An arm carries a vacuum tool out over a pallet. It is a narrow box, and this is its upright side; two per arm, 24 a year. Measure from the root end and the underside.

The arm is 1,233 mm long. At the root it stands against a plate that reaches up to 308. A 5 mm floor runs along the underside between the two sides. A 4 mm roof is welded between them along the whole arm, its top 24 mm below their upper edge. The tool hangs under the last 585 mm. Over the root, other equipment starts at 400 high.

Two 22 mm hoses and an air tube lie along the top and must be tied down at about 310, 560 and 810 from the root.

In an emergency stop the load is 1,800 N downward, 1,100 mm from the root, shared by both sides. Every kilogram here is lifted on each cycle, so keep it light.

The moment grows from the tip to 1,800 x 1.1 = 2,000 N m at the root, so the depth grows with it: 37 mm at the tip and 302 at the root, with a level stretch over the last 158 mm. I laser-cut it from 4 mm 5052, which welds well and needs no bends.

A plain sheet would carry material where little happens. Four windows turn it into a truss with an upper chord of 46 mm, a lower chord of 36 and diagonals between. About 190 mm from the root, one side carries 820 N m over 254 mm between chords. That is 3.2 kN on 36 x 4 mm, or 22 MPa, low enough even beside welds.

The windows' corners are rounded by 4 mm. Three of the windows lie under the tying points, so a cable tie can pass through and round the upper chord without any extra holes. The part is the same for left and right.

CAD program (build123d, mm):

```python
"""Arm web. The root end is at x = -142 and the tip at x = -1375; y = 0 is the underside."""

from build123d import *

SLIDE_W = 260
ROOT_T = 12
ARM_ROOT, ARM_KNEE, ARM_TIP, ARM_DEEP, ARM_THIN = -SLIDE_W / 2 - ROOT_T, -300, -1375, 302, 37
ARM_SLOPE = (ARM_DEEP - ARM_THIN) / (ARM_KNEE - ARM_TIP)
WEB_T = 4
TOP_CHORD = 46
LOW_CHORD = 36


def arm_top(x, drop=0):
    """A point of the arm's sloping edge, or so far under it."""
    return x, ARM_THIN + ARM_SLOPE * (x - ARM_TIP) - drop


ARM_WINDOWS = [[arm_top(-1190, TOP_CHORD), (-806, LOW_CHORD), arm_top(-852, TOP_CHORD)],
               [(-740, LOW_CHORD), (-536, LOW_CHORD), arm_top(-604, TOP_CHORD), arm_top(-795, TOP_CHORD)],
               [(-497, 88), (-298, 212), arm_top(-322, TOP_CHORD), arm_top(-548, TOP_CHORD)],
               [(-478, LOW_CHORD), (-280, LOW_CHORD), (-330, 138)]]


def outline(points, radius=0):
    """A closed outline with rounded corners, as a sketch."""
    turning = sum(a[0] * b[1] - a[1] * b[0] for a, b in zip(points, [*points[1:], points[0]]))
    with BuildSketch(mode=Mode.PRIVATE) as sketch:
        Polygon(*(points if turning > 0 else points[::-1]), align=None)
        if radius:
            fillet(sketch.vertices(), radius)
    return sketch.sketch


with BuildPart() as part:
    with BuildSketch():
        Polygon((ARM_TIP, 0), (ARM_ROOT, 0), (ARM_ROOT, ARM_DEEP), arm_top(ARM_KNEE), arm_top(ARM_TIP), align=None)
        for window in ARM_WINDOWS:
            add(outline(window, 4), mode=Mode.SUBTRACT)
    extrude(amount=WEB_T)

result = part.part
```
